This cover keeps solder spatter off a table's guide rail and belt. Datum is the deck surface, on the rail's centre line. The cover hangs between two end plates whose inner faces are 574 mm apart; each holds it with M3 screws at ±58 mm, 27 mm up. A saddle travels the whole length: its wings pass below the cover's edges with their tops 7 mm up, and its risers' inner faces are at ±64.5 mm. The table they carry has its underside 38 mm up. Under the cover, screw heads and end blocks reach 14 mm. Someone may lean on the middle with 100 N, and the table must still pass. Yearly need: 600.

The cover has to span 574 mm with support at its ends only, because the saddle passes beneath both edges. A constant channel does this, so it is extruded in 6063-T6, sawn, tapped in a jig and anodised.

It is 125 mm wide, which leaves 2 mm to each riser. The top stands 33 mm above the deck, 5 mm under the table. The skirts end 9 mm up, 2 mm over the wings.

The top is 3 mm thick and the skirts 2.5 mm. With its skirts the section has about 16,500 mm⁴, so 100 N in the middle bends it 100 × 574³ / (48 × 69,000 × 16,500) = 0.35 mm. A flat sheet would lack that depth.

Solid corners inside the skirts take the M3 threads, 8 mm deep, so no brackets are needed. Three bands of fine grooves run along the top.

The model, in FreeCAD:

```python
"""Y cover. x runs along the rail from the cover's middle, and z = 0 lies 26 mm (TROUGH_H) below the deck surface."""

import math
import FreeCAD as App
import Part
from FreeCAD import Vector

X = Vector(1, 0, 0)
HANDS = {"left": -1, "right": 1}


def both(half, middle=0):
    return [middle - half, middle + half]


def row(count, pitch, middle=0):
    return [middle + (i - (count - 1) / 2) * pitch for i in range(count)]


PITCH = {3: 0.5, 4: 0.7, 5: 0.8, 6: 1.0, 8: 1.25}
TAP_DRILL = {3: 2.5, 4: 3.3, 5: 4.2, 6: 5.0, 8: 6.8}
BED_L = 580
RIB_PITCH, RIB_W, RIB_H = 2.5, 2.2, 0.2  # pitch, width and depth of the grooves in the top
COVER_W, COVER_H, COVER_T, SKIRT_T, SKIRT_GAP = 125, 33, 3, 2.5, 9
TROUGH_H = 26
END_PLATE_T = 3
END_HIGH = [Vector(0, y, TROUGH_H + 27) for y in both(58)]


def outline(corners, x):
    """A closed face at x through corners (y, z) or (y, z, radius)."""
    points = [Vector(x, c[0], c[1]) for c in corners]
    starts, ends, arcs = [], [], []
    for i, corner in enumerate(corners):
        p = points[i]
        start = end = p
        arc = None
        if len(corner) > 2:
            radius = corner[2]
            before = (points[i - 1] - p).normalize()
            after = (points[(i + 1) % len(points)] - p).normalize()
            half = before.getAngle(after) / 2
            inward = (before + after).normalize()
            start = p + before * (radius / math.tan(half))
            end = p + after * (radius / math.tan(half))
            middle = p + inward * (radius / math.sin(half) - radius)
            arc = Part.Arc(start, middle, end).toShape()
        starts.append(start)
        ends.append(end)
        arcs.append(arc)
    edges = []
    for i, arc in enumerate(arcs):
        edges.append(Part.LineSegment(ends[i - 1], starts[i]).toShape())
        if arc:
            edges.append(arc)
    return Part.Face(Part.Wire(edges))


def symmetric(half):
    """The corners of the right half, followed by their mirror images."""
    return half + [(-c[0], *c[1:]) for c in reversed(half)]


def tap(point, way, m, grip):
    """Blind thread for a screw that goes grip deep, with the tap drill's run-on and point."""
    thread = math.ceil(2 * (grip + 1.5 * PITCH[m])) / 2
    core, pilot = TAP_DRILL[m], thread + 2 * PITCH[m]
    return [
        Part.makeCylinder(m / 2, thread, point, way),
        Part.makeCylinder(core / 2, pilot - thread, point + way * thread, way),
        Part.makeCone(core / 2, 0, 0.3 * core, point + way * pilot, way),
    ]


def ribbed(bands, top):
    """The corners of fine V grooves in a top face, from right to left; bands are (middle, count)."""
    middles = sorted((u for middle, count in bands for u in row(count, RIB_PITCH, middle)), reverse=True)
    return [c for u in middles for c in ((u + RIB_W / 2, top), (u, top - RIB_H), (u - RIB_W / 2, top))]


COVER_L, COVER_BANDS = BED_L - 2 * END_PLATE_T, [(u, 10) for u in row(3, 46)]


def cover_section():
    top, edge, boss = TROUGH_H + COVER_H, COVER_W / 2, END_HIGH[1]
    skirt = [(edge, top, 1.5), (edge, TROUGH_H + SKIRT_GAP, 0.5), (edge - SKIRT_T, TROUGH_H + SKIRT_GAP, 0.5), (edge - SKIRT_T, boss.z - 3.5, 1),
             (boss.y - 3.5, boss.z - 3.5, 2), (boss.y - 3.5, top - COVER_T, 2)]
    return [*ribbed(COVER_BANDS, top), *symmetric(skirt)[::-1]]


cover = outline(cover_section(), -COVER_L / 2).extrude(X * COVER_L)
threads = []
for hand in HANDS.values():
    for point in END_HIGH:
        threads += tap(point + X * (hand * COVER_L / 2), X * -hand, 3, 7)
cover = cover.cut(threads)

result = cover
Part.show(result)
```
